- Orbits inside a ring of fixed pins and steps back by one pin each orbit. Two work side by side on the same cranks, half an orbit apart; one part number should do for both.
- Pins: 18, 7.995 mm across, half sunk in the wall of a 104 mm bore.
- Orbit radius: 1.8 mm.
- Cranks: three needle cages, 18 inside and 24 outside, 12 wide, without rings, at radius 30 and 0°, 120°, 240°.
- Pillars pass through at 60°, 180° and 300°: triangles rounded at 6 mm about one corner at radius 25.5 and two at 34.5, ±9.5°. A 1 mm fillet runs round their foot, where they rise from one of the flat faces beside the discs.
- Both discs together have 24.3 mm between two flat faces.
- Peak torque 313 N m on one disc; about 7 kN at each needle cage and 4.6 kN at one pin.
- Runs in grease at up to 3,600 orbits a minute. 6,000 a year.

Stepping back one pin each orbit means 17 lobes for 18 pins. The outline is a shortened epicycloid, eased by 0.013 mm at the tips so that the flanks carry. Hollows between the lobes are sunk below the pins' reach and need no grinding.

The lobes sit a quarter pitch off the first crank bore. Turned over, the disc is half a pitch on, which is what its partner needs. A 3 mm hole at 27° shows which way up it lies.

Needles run directly in the bores, so these must be as hard as the flanks. The disc is forged and turned in 16MnCr5, milled with stock on lobes and bores, case hardened, then ground on faces, bores and finally flanks.

It is 12 mm thick, which leaves 0.3 mm of play for the pair. Windows are rounded at 8.1 mm: pillar, orbit and 0.3 mm. Their lead-in is 0.8 mm on both sides: with the 0.3 mm it reaches 1.1 mm from the pillar and clears the 1 mm fillet at its foot. A lead-in of 0.5 mm, as on the lobes, would reach only 0.8 mm, and a disc that lies on that face would ride up on the fillet by 0.02 mm. The thinnest web, from window to hollow, is 3.0 mm. The centre hole is 26 mm.

The model, in CadQuery:

```python
"""Cycloid disc."""

import math
import cadquery as cq


def polar(radius, angle):
    return radius * math.cos(math.radians(angle)), radius * math.sin(math.radians(angle))


BREAK = 0.3  # broken edges
CHAMFER = 0.5  # lead-in of lobes and hollows
PINS, PIN_D, PIN_CIRCLE = 18, 8, 104
LOBES = PINS - 1
ECCENTRICITY = 1.8
CIRCLE_RELIEF, PIN_RELIEF = 0.06, 0.047  # on the radius
SHORTENING = ECCENTRICITY * PINS / (PIN_CIRCLE / 2)
INFLECTION = math.acos((1 + PINS * SHORTENING**2) / (SHORTENING * (PINS + 1))) / math.tau  # in pitches from a hollow's middle
FOOT_L = 1.8  # below its inflection each flank runs straight into the hollow, and eases the pin's load off before the edge
HOLLOW_D, HOLLOW_RELIEF = 6, 0.6  # they carry no load: they are sunk as the wheel's run-out, and stay unground
HOLLOW_R = PIN_CIRCLE / 2 - ECCENTRICITY - (PIN_D - HOLLOW_D) / 2 - HOLLOW_RELIEF
LOBE_PHASE = -90 / LOBES  # a quarter pitch: turned over, the same disc is half a pitch on
DISC_T, DISC_HOLE = 12, 26
TIMING_D, TIMING_R, TIMING_ANGLE = 3, 39, 27  # the odd hole beside a disc's first crank bore
CRANKS, CRANK_R = 3, 30
PILLAR_ANGLE = 180 / CRANKS
DOWEL_R, SCREW_R, SCREW_SPREAD = 25.5, 34.5, 9.5  # the three corners of pillar and window
PILLAR_CORNER = 6
WINDOW_CORNER = PILLAR_CORNER + ECCENTRICITY + 0.3
WINDOW_CHAMFER = 0.8  # with the 0.3 it clears the 1 mm fillet at the pillar's foot
NEEDLE_BORE = 24
CRANK_ANGLES = [k * 360 / CRANKS for k in range(CRANKS)]
PILLAR_ANGLES = [angle + PILLAR_ANGLE for angle in CRANK_ANGLES]
CRANK_AT = [polar(CRANK_R, angle) for angle in CRANK_ANGLES]
TIMING_AT = polar(TIMING_R, TIMING_ANGLE)


def corners(angle):
    """Corner centres of the pillar or window at that angle, anticlockwise."""
    return [polar(DOWEL_R, angle), polar(SCREW_R, angle - SCREW_SPREAD), polar(SCREW_R, angle + SCREW_SPREAD)]


def through_bore(d, length, lead):
    """A bore from z = 0 upward, with a lead-in at each end."""
    r = d / 2
    return (
        cq.Workplane("XZ")
        .polyline([(0, 0), (r + lead, 0), (r, lead), (r, length - lead), (r + lead, length), (0, length)])
        .close()
        .revolve(360, (0, 0, 0), (0, 1, 0))
        .val()
    )


def lobe_point(angle):
    """The disc's outline: a shortened epicycloid less the pin's radius. Angle 0 is the bottom of a hollow."""
    ring = cq.Vector(*polar(PIN_CIRCLE / 2 - CIRCLE_RELIEF, angle + LOBE_PHASE))
    throw = cq.Vector(*polar(ECCENTRICITY, PINS * angle + LOBE_PHASE))
    normal = (ring - throw * PINS).normalized()
    return ring - throw - normal * (PIN_D / 2 - PIN_RELIEF)


def flank_foot(hollow, side):
    """Start and end of the straight foot on one side of the hollow at that angle; side = 1 is anticlockwise."""
    angle = hollow + side * INFLECTION * 360 / LOBES
    downward = (lobe_point(angle - side * 0.001) - lobe_point(angle + side * 0.001)).normalized()
    return lobe_point(angle), lobe_point(angle) + downward * FOOT_L


points, pitch = 36, 360 / LOBES
start = flank_foot(0, -1)[0]
outline = cq.Workplane("XY").moveTo(start.x, start.y)
for lobe in range(LOBES):
    for point in (flank_foot(lobe * pitch, -1)[1], *flank_foot(lobe * pitch, 1)[::-1]):
        outline = outline.lineTo(point.x, point.y)
    outline = outline.spline(
        [lobe_point((lobe + INFLECTION + (1 - 2 * INFLECTION) * k / points) * pitch) for k in range(1, points + 1)],
        includeCurrent=True,
    )
disc = outline.close().extrude(DISC_T / 2, both=True)

# Lead-in of lobes and windows
disc = disc.faces("|Z").edges().chamfer(CHAMFER)
for angle in PILLAR_ANGLES:
    disc = disc.cut(
        cq.Workplane("XY").polyline(corners(angle)).close().offset2D(WINDOW_CORNER).extrude(DISC_T, both=True)
    )
window_edges = [edge for face in disc.faces("|Z").vals() for wire in face.innerWires() for edge in wire.Edges()]
disc = disc.newObject(window_edges).chamfer(WINDOW_CHAMFER)

# Hollows between the lobes
hollow_bore = through_bore(HOLLOW_D, DISC_T, CHAMFER)
disc = disc.cut(
    cq.Workplane("XY", origin=(0, 0, -DISC_T / 2))
    .polarArray(HOLLOW_R, LOBE_PHASE, 360, LOBES)
    .eachpoint(lambda loc: hollow_bore.moved(loc), True)
)
disc = disc.cut(cq.Workplane("XY").circle(DISC_HOLE / 2).extrude(DISC_T, both=True))

# Timing hole: seen from +Z it lies anticlockwise of the first crank bore, and clockwise once the disc is turned over
disc = disc.cut(cq.Workplane("XY").moveTo(*TIMING_AT).circle(TIMING_D / 2).extrude(DISC_T, both=True))

# The needle rollers run directly in these bores
needle_bore = through_bore(NEEDLE_BORE, DISC_T, BREAK)
disc = disc.cut(
    cq.Workplane("XY", origin=(0, 0, -DISC_T / 2))
    .pushPoints(CRANK_AT)
    .eachpoint(lambda loc: needle_bore.moved(loc), True)
)

result = disc
```
